A tall freezer is strapped to the wall so that it can't tip forward. I need the piece on the cabinet's back that the strap passes through, two per cabinet and 6,000 a year.

The strap is 30 mm wide and up to 3 mm thick, runs horizontally, and pulls up to 200 N straight away from the cabinet. The piece sits on a flat steel back panel 1 mm thick, held by tapping screws 4.2 × 9.5. Taking its centre as datum, the roof's 1 mm flange lies behind the panel from 26 to 44 mm above; below that there is only foam, except that the side panel's 1 mm flange begins 8 mm beside the centre, toward the cabinet's edge. Nothing may reach higher than 45 mm above the centre, or stand more than 30 mm off the panel. The strap must not be cut by an edge. Indoor air, sometimes humid.

A bridge with two feet lets the strap thread through and pulls evenly on both ends. I fold it from 2 mm galvanised steel, 28 mm wide. The opening is 36 × 18 mm, which passes the 30 mm strap and its folded end. The bridge stands 20 mm off the panel.

The screws hold the feet 70 mm apart, and the thin panel may let the feet tilt. If the 200 N then acts at the middle, the moment is 200 × 70 / 4 = 3,500 N mm. On a section of 28 × 2 mm that is about 190 MPa. The steel must therefore be S250GD, which yields at 250 MPa or more; the common DX51D has no guaranteed yield.

The screw holes lie 35 mm above and below the centre. The upper screw thus reaches the roof flange. The lower one holds only in the panel, so its pull-out needs a test. The blank is laser cut and folded, then tumbled, which takes the sharpness off the edges that the strap rubs on.

The model, in build123d:

```python
"""Wall bracket."""

from build123d import *

PLATE = 2
CLEAR = 4.8


def run(section, axis, start, end, mode=Mode.ADD):
    """Extrudes a section, drawn in the two other coordinates, along x, y or z."""
    way = Vector(*(float(axis == k) for k in "xyz"))
    plane = {"x": Plane.YZ, "y": Plane.XZ, "z": Plane.XY}[axis]
    extrude(Pos(way * start) * (plane * section), amount=end - start, dir=way, mode=mode)


def shape(*corners):
    """A polygon; a corner's third number is its radius."""
    face = Face(Wire.make_polygon([c[:2] for c in corners]))
    for x, y, r in (c for c in corners if len(c) == 3):
        face = face.fillet_2d(r, [face.vertices().sort_by_distance((x, y, 0))[0]])
    return face


def fold(t, *line):
    """The section of a bent sheet, whose metal lies left of the line (right, if t < 0). A corner's third number is its inside radius, else t."""
    near = [Vector(*c[:2]) for c in line]
    n = [(b - a).normalized().rotate(Axis.Z, 90) for a, b in zip(near, near[1:])]
    far = [p + (a + b) * (t / (1 + a.dot(b))) for p, a, b in zip(near, n[:1] + n, n + n[-1:])]
    near, far = [(p.X, p.Y) for p in near], [(p.X, p.Y) for p in far]
    for k in range(1, len(line) - 1):
        r, outside = (*line[k], abs(t))[2], n[k - 1].cross(n[k]).Z * t > 0
        near[k] += (r + abs(t) * outside,)
        far[k] += (r + abs(t) * (not outside),)
    return shape(*near, *far[::-1])


def holes(d, *groups, depth=6):
    with Locations(*[p for group in groups for p in group]):
        Hole(d / 2, depth)


with BuildPart() as bracket:
    run(fold(PLATE, (-44, 0), (-18, 0), (-18, 18), (18, 18), (18, 0), (44, 0)), "x", -14, 14)
    holes(CLEAR, [Pos(0, v) for v in (-35, 35)])

result = bracket.part
```
